A laser cutter's bed hangs at its corners on four upright lead screws. This part joins the bed to one screw's nut; one design should serve all four corners. Quantity: 160 a year.

Datum is the screw's axis at the bed's mid-height. The bed's side is an upright 20 x 40 mm slotted profile whose outer face lies 23 mm from the axis. It ends 15 mm short of the axis, measured along its length. Its slots run 10 mm above and below the datum. At 25 mm from the axis along the bed it has two 5.5 mm through-holes, at slot height, that lead to M5 threads in a crossbar.

The brass nut has a 10.2 mm body, 11.5 mm long, and a 22 mm flange with M3 threads on a 16 mm circle. The flange sits below the bed, level with its underside.

Allow 100 N vertically per corner. Indoor use, with smoke.

The load hangs 23 mm outside the bed's face, so 100 N makes a moment of 2.3 N m there. I make the bracket 40 mm tall, the full height of the bed's side, and use two rows of M5 screws 20 mm apart. The pair in each row then shares about 115 N.

Two screws go through the bed's side into the crossbar. The other two use slot nuts 53 mm from the axis. A flange 5 mm thick lies under their heads, and a sloping web joins it to a 26 mm boss round the nut.

The nut's bore is 10.8 mm, which leaves 0.3 mm all round. Two long M3 screws run down through the boss into the flange.

It is printed in PETG, lying flat. The bore comes out round, and bending pulls along the layers. Its bores and screw positions are symmetrical about mid-height, so turning it over gives the opposite hand, and no mould is needed.

CAD program (CadQuery, mm):

```python
"""Nut bracket. Reaches from the bed's corner to the lead nut."""

import math

import cadquery as cq

CELL = 20
HALF = CELL / 2
CLEAR = {2.5: 2.9, 3: 3.4, 4: 4.5, 5: 5.5}
SEAT = 5  # what an M5 x 10 clamps onto a slot nut
FIT = 0.3  # play round printed pieces
FRAME_L = 1540
LEG_X = FRAME_L / 2 - HALF
IN_X = LEG_X - HALF
BED_L = 1440
BED_W = 1320
BED_H = 2 * CELL  # the bed's side is a 20 x 40 profile that stands upright
BED_SLOTS = (-HALF, HALF)
BEARERS = 5
BEARER_XS = [(BED_L - CELL) * (k / (BEARERS - 1) - 0.5) for k in range(BEARERS)]
KP08_H = 15
LIFT_X, LIFT_Y = IN_X - KP08_H, 683
LEAD_NUT_PCD = 16
LEAD_NUT_D = 10.2
NUT_BOSS_R, NUT_BRACKET_SCREW_X = 13, 682


def screw_seats(points, y, length, d=5):
    """Counterbored holes along +y, measured from the face that is clamped."""
    r = (2 * d + 0.5) / 2
    clamped = cq.Workplane("XZ", origin=(0, y, 0))
    seat = cq.Workplane("XZ", origin=(0, y + SEAT, 0))
    holes = clamped.pushPoints(points).circle(CLEAR[d] / 2).extrude(-length)
    heads = seat.pushPoints(points).circle(r).extrude(-length)
    # a large hole that is printed lying is a teardrop
    tips = (
        seat.pushPoints([(x, z + r / math.sqrt(2)) for x, z in points])
        .polygon(4, r * math.sqrt(2))
        .extrude(-length)
    )
    return holes.union(heads).union(tips)


wall, heel = BED_W / 2 - LIFT_Y, NUT_BRACKET_SCREW_X - LIFT_X - HALF
base = cq.Workplane("XY", origin=(0, 0, -CELL))

bracket = (
    base.polyline([(heel, wall), (-4, wall), (NUT_BOSS_R, wall + 17), (NUT_BOSS_R, 0), (-NUT_BOSS_R, 0), (-NUT_BOSS_R, wall + 22),
                   (heel + 18, wall + SEAT), (heel, wall + SEAT)])
    .close()
    .extrude(BED_H)
    .union(base.circle(NUT_BOSS_R).extrude(BED_H))
    .cut(base.circle(LEAD_NUT_D / 2 + FIT).extrude(BED_H))
    .cut(base.rarray(LEAD_NUT_PCD, 1, 2, 1).circle(CLEAR[3] / 2).extrude(BED_H))
)

screws = [(x - LIFT_X, z) for x in (NUT_BRACKET_SCREW_X, BEARER_XS[-1]) for z in BED_SLOTS]
result = bracket.cut(screw_seats(screws, wall, CELL))
```
